Please design the bowl round a centrifuge's spinning tubes. It must hold a 240 mL spill away from the wiring below, and be earthed. Measure from the rotor's axis and the tops of four screw bosses, 124 mm to each side and 66 mm in front and behind. The deck's underside lies 4.4 mm up; a foam gasket, 5 mm thick when free and 255 to 267 mm across, goes between. The deck's side walls stand 134.6 mm out, and the body's opening is 259 mm across. The tube sleeves reach 115 mm out, 119 mm at speed, and 90 mm down; keep 5 mm clear. A swaying drive 128 mm across rises through the middle, and a boot round it snaps into a 146 mm hole. Wiring starts 124 mm down. A tube that breaks loose flies at 0.076 m × 419 rad/s = 32 m/s. Wiped with ethanol; 4,000 a year.

A spill must not find a seam, so the bowl is drawn in one piece from 1 mm DC01 steel and painted. Steel also conducts, which lets it be earthed. Paint, plastic bosses, foam and rubber leave it no other path to earth, so an M4 × 8 weld stud under the floor, at x = −60, y = 85 mm, takes the earth lead's ring terminal. It needs no hole in the floor, and is welded on before painting, with its thread and seat kept bare. Its foot, a toothed washer, the ring and a lock nut take up 0.8 + 0.5 + 0.8 + 5 = 7.1 mm. The stud ends 122.6 mm down, 1.4 mm above the wiring; one of 10 mm would reach 0.6 mm into it.

The inside radius is 128 mm, 13 mm from the sleeves at rest and 9 mm at speed. The middle rises 12 mm above the floor before the boot's hole. The ring around it holds π(128² − 86²) × 12 mm = 339 mL, or about 320 with its rounded corners, against 240. With a flat floor the liquid would stand at the boot's joint.

The wall meets the floor in a 10 mm radius, which suits drawing and wiping. The rim leaves 3.4 mm for the 5 mm gasket, so it is squeezed all round.

The rim ends at 134 mm radius, just inside the deck's walls. The screws lie 140 mm out, so only four ears reach them; a full flange that wide would hit the walls.  Whether 1 mm holds a broken rotor must be tested.

The part in OpenSCAD (millimetres):

```openscad
// Bowl. The z axis is the rotor's and points up; the front is towards -y.
// z = 0 is the bench, 214.6 mm below the tops of the screw bosses.

$fn = 180;

DECK_Z = 222;
WALL = 3;
BOWL_R = 128;
BOWL_Z = 100;
BOWL_T = 1;
BOWL_RADII = [4, 4, 10, 2];
BOWL_RIM = 134;
EAR_R = 7;
BOWL_HOLE_R = 73;
KERB_R = [80, 92];
KERB_Z = 112;  // the floor's raised middle holds back all twelve tubes' contents
BOWL_SCREWS = [for (x = [-124, 124], y = [-66, 66]) [x, y]];
BOWL_EARTH = [-60, 85];
EARTH_STUD = [[5.5, 0.8], [4, 8]];  // diameter and reach below the floor, of its foot and its M4 thread
GASKET_GAP = 3.4;
UNDER = DECK_Z - WALL;
RIM_Z = UNDER - GASKET_GAP - BOWL_T;
ARC_STEP = 7.5;  // degrees between points on a bend

function heading(p, q) = atan2(q.y - p.y, q.x - p.x);
function left(h) = [-sin(h), cos(h)];

// The line through the points with rounded corners, shifted to its left by d.
function side(points, radii, d) =
    let (last = len(points) - 1)
    [
        points[0] + d * left(heading(points[0], points[1])),
        for (i = [1 : last - 1])
            let (
                p = points[i],
                h = heading(points[i - 1], p),
                turn = heading(p, points[i + 1]) - h,
                r = sign(turn) * radii[i - 1],
                centre = p - r * tan(turn / 2) * [cos(h), sin(h)] + r * left(h),
                steps = ceil(abs(turn) / ARC_STEP)
            )
            for (k = [0 : steps])
                centre + (d - r) * left(h + turn * k / steps),
        points[last] + d * left(heading(points[last - 1], points[last]))
    ];

function reversed(list) = [for (i = [len(list) - 1 : -1 : 0]) list[i]];

// A round shell of sheet along a middle line of (r, z) points.
module drawn(points, radii, thickness) {
    rotate_extrude()
        polygon(concat(
            side(points, radii, thickness / 2),
            reversed(side(points, radii, -thickness / 2))
        ));
}

module bowl_form(start, rim) {
    t = BOWL_T / 2;
    r = BOWL_R + t;
    line = [
        [start, KERB_Z], [KERB_R[0], KERB_Z], [KERB_R[1], BOWL_Z],
        [r, BOWL_Z], [r, RIM_Z], [rim, RIM_Z]
    ];
    drawn([for (p = line) p + [0, t]], [for (radius = BOWL_RADII) radius + t], BOWL_T);
}

module outline() {
    difference() {
        union() {
            circle(BOWL_RIM);
            for (ear = BOWL_SCREWS)
                hull() {
                    circle(EAR_R);
                    translate(ear) circle(EAR_R);
                }
        }
        for (screw = BOWL_SCREWS)
            translate(screw) circle(2);
    }
}

// Welded on before painting; its thread and seat stay bare. It is sunk half into the sheet to make one solid.
module earth_stud() {
    for (step = EARTH_STUD)
        translate([BOWL_EARTH.x, BOWL_EARTH.y, BOWL_Z - step[1]])
            cylinder(d = step[0], h = step[1] + BOWL_T / 2);
}

module bowl() {
    intersection() {
        bowl_form(BOWL_HOLE_R, BOWL_RIM + 25);
        linear_extrude(DECK_Z) outline();
    }
    earth_stud();
}

bowl();
```
